Hang a 60 mm fan under a plate inside a round robot housing, so that it blows out through the housing's wall. From the housing's vertical axis and the plate's underside, the plate has M3 threads at radius 162 mm, 25 mm to each side; the fan's axis is radial and 62 mm down, and the wall's inner radius is 202 mm. The wall lets the air out through 49 holes of 3 mm, in seven rows 7.5 mm apart and seven columns 4° apart; their middle is level with the fan's axis, but 7° to one side of it. The fan is 15 mm thick, weighs 41 g and takes M3 screws on a 50 mm square; a lower deck, 75 mm down, leaves a slot 68 mm wide from radius 142 mm outward, and 150 robots a year are built for indoor use.

The fan weighs under half a newton and the foam round it presses with only a few, so access and clearance decide the shape. An angle does the job: one leg under the plate, one hanging down with the fan on its outer face. It is laser-cut from 5052 sheet, bent once and tapped.

The fan's seat is at radius 178 mm. The fan then ends at 193 mm, and its corners keep almost 7 mm from the curved wall, room for the air to spread and for the screw heads. Left open, though, that gap would turn most of the air back into the housing: it measures some 1,800 mm² round the fan, the wall's holes only 346 mm², and three of their seven columns lie beside the fan. So a strip of soft self-adhesive foam, 3 mm thick and 25 mm wide, goes round the fan's sides, and its ends meet at the fan's lead. It reaches from the bracket to radius 203 mm, and the wall squeezes it by 1 mm in the middle and over 3 mm at the sides. Only four columns of the wall's holes, 198 mm², lie inside the foam. The wall's designer is therefore asked to make the 49 holes 5 mm wide, 8 mm apart and centred on the fan's axis, which opens 962 mm² there.

The bracket is 64 mm wide and passes the deck's slot with 2 mm on each side; the fan in its foam is 66 mm wide and keeps 1 mm. A 57 mm opening leaves the fan's bore free. The sheet is 3 mm thick, which gives the four M3 threads one diameter of length without nuts behind. Two 3.4 mm holes in the upper leg take the plate's screws from below.

The model, in build123d:

```python
"""Vent bracket.

The housing's axis is z, and x points outward along the fan's axis. Heights count from the ground: the plate's underside is at z = 268.
"""

from build123d import *

BASE_R = 205
SLIT_Z = 271
VENT_Z = 206
CLEAR = {2: 2.4, 3: 3.4, 4: 4.5, 5: 5.5, 6: 6.6}
DECK_T = 3
LIDAR_DECK_Z = SLIT_Z - DECK_T
FAN = 60
FAN_HOLES = 50
FAN_BORE = 57
FAN_R = 178  # from here a foam strip round the fan, 3 x 25, closes the gap to the wall
FAN_FOOT = (162, 50)
VENT_T = 3


def four(x, y, about=(0, 0)):
    return [(about[0] + i * x, about[1] + j * y) for i in (-1, 1) for j in (-1, 1)]


def grid(size, about=(0, 0)):
    return four(size[0] / 2, size[1] / 2, about)


def both(x, y):
    return [(x, -y), (x, y)]


def holes(points, d):
    """A sketch of round holes."""
    with BuildSketch(mode=Mode.PRIVATE) as sketch:
        with Locations(*points):
            Circle(d / 2)
    return sketch.sketch


def strip(line, t, r=None):
    """Section of a bent sheet along its middle line; the inner radius is one thickness unless given."""
    with BuildSketch(mode=Mode.PRIVATE) as section:
        with BuildLine():
            FilletPolyline(*line, radius=(r or t) + t / 2)
        trace(line_width=t)
    return section.sketch


VENT_LINE = [(FAN_FOOT[0] - 8, LIDAR_DECK_Z - VENT_T / 2), (FAN_R - VENT_T / 2, LIDAR_DECK_Z - VENT_T / 2), (FAN_R - VENT_T / 2, VENT_Z - FAN / 2 - 2)]
bore = FAN_BORE
pitch = FAN_HOLES

with BuildPart(mode=Mode.PRIVATE) as bracket:
    with BuildSketch(Plane.XZ):
        add(strip(VENT_LINE, VENT_T))
    extrude(amount=FAN / 2 + 2, both=True)
    extrude(holes(both(FAN_FOOT[0], FAN_FOOT[1] / 2), CLEAR[3]), SLIT_Z, mode=Mode.SUBTRACT)
    with BuildSketch(Plane.YZ):
        add(holes([(0, VENT_Z)], bore))
        add(holes(grid((pitch, pitch), (0, VENT_Z)), 3))
    extrude(amount=BASE_R, mode=Mode.SUBTRACT)

result = bracket.part
```
